The inner end of a multirotor's arm lies in a split clamp between two decks. This part is the clamp's upper half, and also ties the top deck down.

- Datum: the tube's axis and the middle of the lower clamp half.
- Arm tube: 30 mm across. The lower half is 8 mm long, with M3 threads 18 mm either side of the axis, and its top faces lie 0.25 mm below the axis.
- Top deck: 2.5 mm thick, underside 17 mm above the axis. It has 6.5 mm holes above those threads, and 3.4 mm holes 8 mm further out along the arm.
- The arm must stay clamped while the top deck is off.
- Load: 80 N upward from the tube in a hard landing.
- 200 a year.

The demand that the arm stays clamped with the deck off calls for two separate pairs of screws. One pair passes through 3.4 mm holes into the lower half and pinches the tube; its heads sit in the deck's 6.5 mm holes. The other pair comes down through the deck into M3 threads in this cap, 8 mm further out. The cap is therefore 16 mm long.

It is profiled from aluminium flat bar, 44 mm wide, with a half-round seat of 15 mm radius. The flat faces stop 0.25 mm above the axis. With the lower half this leaves a 0.5 mm gap, so the screws grip the tube before the halves can meet.

The crown over the tube is 2 mm thick, all that the deck's height allows. Taken as a straight beam between the screws, 80 N x 36 / 4 = 720 N mm on 16 x 2² / 6 = 10.7 mm³ is 67 MPa, which the alloy bears easily.

CAD program (build123d, mm):

```python
"""Root cap, twice as long as the lower half: one pair of screws pinches the arm, the other pair ties the top deck to it."""

import math
from build123d import *

CLEAR = {2.5: 2.9, 3: 3.4, 4: 4.5, 5: 5.5}  # clearance holes, ISO 273 medium
ARM_D = 30
CLAMP_W, CLAMP_T, CLAMP_GAP, CLAMP_BOLT = 44, 8, 0.5, 18
DECK_GAP = 34
Y = Vector(0, 1, 0)
BELOW = (Align.CENTER, Align.CENTER, Align.MAX)


def facing(origin, z_dir, x_dir=None):
    return Location(Plane(origin=origin, x_dir=x_dir, z_dir=z_dir))


def rounded(corners):
    """A sketch of straight sides; a corner's third number is its radius."""
    path = []
    for a, b, c in zip(corners[-1:] + corners[:-1], corners, corners[1:] + corners[:1]):
        at, r = Vector(*b[:2]), b[2] if len(b) > 2 else 0
        back, on = (Vector(*a[:2]) - at).normalized(), (Vector(*c[:2]) - at).normalized()
        half = math.acos(back.dot(on)) / 2
        path.append([at + back * (r / math.tan(half)), at + (back + on).normalized() * (r / math.sin(half) - r), at + on * (r / math.tan(half))] if r else [at])
    with BuildSketch() as sketch:
        with BuildLine():
            for this, following in zip(path, path[1:] + path[:1]):
                if len(this) > 1:
                    ThreePointArc(*this)
                if (following[0] - this[-1]).length > 1e-6:
                    Line(this[-1], following[0])
        make_face()
    face = sketch.sketch.face()
    return face if face.normal_at().Z > 0 else -face


def mirrored(right):
    """An outline from its right half."""
    return right + [(-x, *rest) for x, *rest in reversed(right) if x]


def holes(places, d, depth=None):
    """Holes that go in against each place's z; through the piece if no depth is given."""
    with Locations(*places):
        Cylinder(d / 2, depth or 200, align=BELOW if depth else Align.CENTER, mode=Mode.SUBTRACT)


def make_clamp_half(bolt):
    """The tube runs along z, which points outward; the top deck lies on the back, at +y."""
    with BuildPart() as clamp:
        with BuildSketch():
            add(rounded(mirrored([(CLAMP_W / 2, CLAMP_GAP / 2, 1), (CLAMP_W / 2, DECK_GAP / 2, 1)])))
            Circle(ARM_D / 2, mode=Mode.SUBTRACT)
        extrude(amount=CLAMP_T / 2, both=True)
        holes([facing((x, 0, 0), Y) for x in (CLAMP_BOLT, -CLAMP_BOLT)], bolt)
    return clamp.part


def make_clamp_cap():
    return make_clamp_half(CLEAR[3])


with BuildPart() as cap:
    add(make_clamp_cap())
    with Locations((0, 0, CLAMP_T)):
        add(make_clamp_half(3))

result = cap.part
```
